- Carries the turning bell of a drone's propeller motor in two ball bearings.
- Datum: the motor's mounting face; heights are upward.
- Lower bearing: 12 mm bore, from -2 to 6 mm. Its inner ring must be held both ways, as it takes the thrust.
- Upper bearing: 15 mm bore, from 23 to 28 mm, already fixed in the housing when the shaft goes in from above. Its inner ring must float.
- Bell: aluminium, 15 mm bore from 35 to 51 mm. It must stay true and never creep.
- The propeller hub lies on the bell's top and needs centring; it has a recess 19 mm wide and 3 mm deep.
- Thrust: 140 N upward. Torque goes straight from bell to hub.
- Up to 4,400 rpm, in spray mist. 1,800 a year.

Both journals and the bell's seat must run true to each other, so the shaft is turned from stainless 420, hardened, and ground in one holding.

Diameters grow upward: 12 mm for the lower bearing, a 14.6 mm waist, then 14.986 mm for the upper one. The shaft therefore goes in through the upper bearing, and the waist's lower end forms the shoulder on the lower ring. The upper ring must float, but its bore may be anything from 14.992 to 15.000 mm, so on a plain 15.000 mm journal it could grip by up to 0.008 mm. The journal from 22 to 34 mm is therefore ground to 14.982 to 14.990 mm, which leaves 0.002 to 0.018 mm of play. An M5 thread, 13 mm deep, takes an end screw with a washer. The shaft ends at -1.8 mm, 0.2 mm inside the ring's face, so the washer clamps the ring and not the shaft.

From 35 to 51 mm the diameter is 15.045 mm, a press fit in the bell. A head 2 mm high sits on the bell's top: thrust pushes the bell against it, so the press fit doesn't carry the lift. At 18.96 mm across, the head also centres the propeller hub, with 1 mm to spare in the recess.

The part in build123d (millimetres):

```python
"""Motor shaft."""

from build123d import *

PITCH = {3: 0.5, 4: 0.7, 5: 0.8, 6: 1, 8: 1.25}
SPIGOT_H = 2
LOWER_BEARING, UPPER_BEARING, UPPER_BEARING_Z = (12, 17.1, 28, 8), (15, 17.9, 24, 5), 23  # 6001 and 6802: bore, ring, outside, width
BELL_ROOF_Z = 35
BELL_TOP = 51
SHAFT_HEAD_D, SHAFT_HEAD_H, SHAFT_PRESS, SHAFT_WAIST, SHAFT_END, SHAFT_THREAD = 19, 2, 0.045, 14.6, -1.8, 13
SHAFT_FLOAT = 0.014  # the upper ring floats on its journal, which is ground to 14.982 to 14.990
BEARING_SHOULDER = LOWER_BEARING[3] - SPIGOT_H
SHAFT_OUT = [(LOWER_BEARING[0] - 1, SHAFT_END), (LOWER_BEARING[0], SHAFT_END + 0.5), (LOWER_BEARING[0], BEARING_SHOULDER), (SHAFT_WAIST, BEARING_SHOULDER), (SHAFT_WAIST, UPPER_BEARING_Z - 2),
             (UPPER_BEARING[0] - SHAFT_FLOAT, UPPER_BEARING_Z - 1), (UPPER_BEARING[0] - SHAFT_FLOAT, BELL_ROOF_Z - 1), (UPPER_BEARING[0] + SHAFT_PRESS, BELL_ROOF_Z), (UPPER_BEARING[0] + SHAFT_PRESS, BELL_TOP),
             (SHAFT_HEAD_D - 0.04, BELL_TOP), (SHAFT_HEAD_D - 0.04, BELL_TOP + SHAFT_HEAD_H - 0.5), (SHAFT_HEAD_D - 1, BELL_TOP + SHAFT_HEAD_H)]


def half_section(outside, inside=None, axis="Z"):
    """The sketch of a turned piece, from its outlines."""
    inside = inside or [(0, outside[0][1]), (0, outside[-1][1])]
    corners = [(d / 2, h) if axis == "Z" else (h, d / 2) for d, h in [*outside, *inside[::-1]]]
    with BuildSketch(Plane.XZ if axis == "Z" else Plane.XY) as half:
        with BuildLine():
            Polyline(*corners, close=True)
        make_face()
    return half.sketch


def blind_thread(d, depth):
    """The sizes of a CounterBoreHole for a thread and the deeper hole that its tap needs."""
    return tap_drill(d) / 2, d / 2, depth, depth + 3 * PITCH[d]


def tap_drill(d):
    return {8: 6.8}.get(d, round(d - PITCH[d], 2))


def facing(point, way, x_dir=None):
    """A place whose Z axis points that way."""
    return Plane(point, x_dir=x_dir, z_dir=way).location


with BuildPart() as shaft:
    revolve(half_section(SHAFT_OUT), Axis.Z)
    with Locations(facing((0, 0, SHAFT_END), (0, 0, -1))):
        CounterBoreHole(*blind_thread(5, SHAFT_THREAD))

result = shaft.part
```
